Two servo motors in a robot's forearm each need a mount that lets their toothed belt be fitted and tensioned, so 800 are made a year. Each motor hangs in a wall window that reaches from −35 to 40 mm along the forearm and ±32 mm across, counted from the motor's axis with the belt taut; the milled wall round it has M4 threads at (−41, 12), (−24, −43) and (32, −43) and is flat from −60 to 56 and −51 to 32 mm, with its upper corners and the lower rear one cut off. The motor, with a 7 mm flange, a 50 mm pilot and four 4.5 mm holes on a 70 mm circle, must move 8 mm forward to slacken the belt and 3 mm back; the belt, which slopes 10 to 13° down to the front, pulls up to 650 N, and the two walls are mirror images.

The mount only has to bridge the window and slide, so a flat plate does it. It is laser-cut from 5 mm S235, and only the threaded holes are drilled and tapped afterwards.

Three slots, 4.5 mm wide with 11 mm between end centres, give the 8 + 3 mm of travel. They are set back 2.5 mm from the wall's threads, since the travel is uneven. Three M4 screws at 3 kN hold 3 × 3 kN × 0.15 = 1.35 kN by friction, twice the belt's pull. But the pull passes about 26 mm above the screws' common centre, so it also turns the plate: with its third of the pull, 0.22 kN, and 0.16 kN from the turning, at about 50° to it, the rear screw carries about 0.35 kN of the 0.45 kN that it holds. The plate stays put, with a margin of 1.3.

The motor is screwed into four M4 threads in the plate. A 12 mm screw through its 7 mm flange fills the 5 mm thickness and ends flush, so its tip doesn't stand out on the belt's side. The 50.4 mm hole clears the pilot.

The outline keeps within the flat wall at both ends of travel. The threads go right through, so the same plate, turned over, fits the mirrored side.

The model, in CadQuery:

```python
"""Slide plate."""

import cadquery as cq

CLEARANCE = {3: 3.4, 4: 4.5, 5: 5.5, 6: 6.6, 8: 9, 10: 11, 12: 13.5, 16: 18}

SMALL_PILOT = 50
SMALL_PCD = 70
SLIDE_BACK, SLIDE_FORWARD = 3, 8  # from the taut place; forward gives a wrist belt 16 mm of slack, and 13 lift it over a flange
MOTOR_PLATE = 5
SLIDE_PLATE = [(-40, -50), (47, -50), (47, 18), (33, 31), (-34, 31), (-56, 19), (-56, -10)]
SLIDE_PLATE_CORNER = 8
SLIDE_SCREWS = [(-41, 12), (-24, -43), (32, -43)]
MOTOR_SCREW = 4

slide_middle = (SLIDE_BACK - SLIDE_FORWARD) / 2
slots = [(x + slide_middle, y) for x, y in SLIDE_SCREWS]

result = (
    cq.Workplane("XY")
    .polyline(SLIDE_PLATE)
    .close()
    .extrude(MOTOR_PLATE)
    .edges("|Z")
    .fillet(SLIDE_PLATE_CORNER)
    .faces(">Z")
    .workplane(origin=(0, 0, 0))
    .hole(SMALL_PILOT + 0.4)
    .pushPoints(slots)
    .slot2D(SLIDE_BACK + SLIDE_FORWARD + CLEARANCE[4], CLEARANCE[4])
    .cutThruAll()
    # motor screws
    .polarArray(SMALL_PCD / 2, 45, 360, 4)
    .hole(MOTOR_SCREW)
)
```
